Inside a rubber suction cup, this part holds up the roof against 42.4 N of air pressure and stops the folds as they close. It sits on a 14 mm flange, 1.5 mm thick, round a brass spigot of 11.51 mm that rises 2.5 mm above the flange and gets 5 µm of nickel. From the flange's upper face, the roof lies 1.0 mm up and is flat to 30.6 mm, with a central mouth narrowing from 16 to 9.5 mm over 4 mm; the free lip lies 22.6 mm down. The folds close into a stack 9 mm high whose top ring has its crown at 29.6 mm diameter, and at least 11 mm of travel must remain. The rubber's 26.6 mm rings have to be drawn over this part without tearing. It works wet, up to 150 °C, and 5,000 are made a year.

Aluminium 6061-T6 keeps a 33 mm disc near 3 g. It is turned from bar in one chucking, because a press tool would not pay at this volume, then tumbled and nickel-plated.

The underside lies 0.8 mm below the flange's upper face, so the travel is 22.6 - 0.8 - 9 = 12.8 mm. It is flat out to 31.8 mm, past the ring's crown. The rim slopes at 30 degrees up to a 30 mm top face and has an R0.6 edge, so the wet rubber slides over it.

A recess 0.8 mm deep takes in part of the flange and leaves 1.0 mm of metal beside the hub. There the full load gives 6 × 42.4 × 7.3 / 48.7 = 38 MPa, which is low for this alloy. The hub lengthens the bore from 1.0 to 2.5 mm, lead-in included, and tapers to clear the rubber mouth. The 11.5 mm bore is 0.01 mm tight as turned, and 0.036 mm with 8 µm of nickel in it; at 150 °C it loses only about 0.005 mm.

CAD program (build123d, mm):

```python
"""Support plate. Carries the roof against the vacuum and stops the closing folds. Origin: the middle of its underside."""

import math
from build123d import *

EDGE = 0.3  # lead-in chamfers and broken edges
PLATE_D, PLATE_T, PLATE_BORE = 33, 1.8, 11.5
RIM_R, RIM_SLOPE = 0.6, 30
HUB_D, HUB_TOP_D, HUB_H = 15.5, 13.2, 1.5
DISH_D, DISH_FLOOR_D, DISH_H = 24, 21, 0.8  # recess for the flange, inside the throats
RIM_FOOT = PLATE_D / 2 - RIM_R + RIM_R / math.tan(math.radians(RIM_SLOPE / 2))  # radii of the cone before it is rounded
RIM_TOP = RIM_FOOT - PLATE_T / math.tan(math.radians(RIM_SLOPE))


def corners(sketch, *points):
    return [v for v in sketch.vertices() if any(math.dist((v.X, v.Y), p) < 0.01 for p in points)]


bore, top = PLATE_BORE / 2, PLATE_T + HUB_H
with BuildPart() as plate:
    # Recess, face for the folds, rim, face for the roof, and hub
    with BuildSketch(Plane.XZ) as section:
        Polygon((bore, DISH_H), (DISH_FLOOR_D / 2, DISH_H), (DISH_D / 2, 0), (RIM_FOOT, 0), (RIM_TOP, PLATE_T),
                (HUB_D / 2, PLATE_T), (HUB_TOP_D / 2, top), (bore, top), align=None)
        fillet(corners(section, (RIM_FOOT, 0)), RIM_R)
        chamfer(corners(section, (bore, DISH_H)), EDGE)
    revolve(axis=Axis.Z)

result = plate.part
```
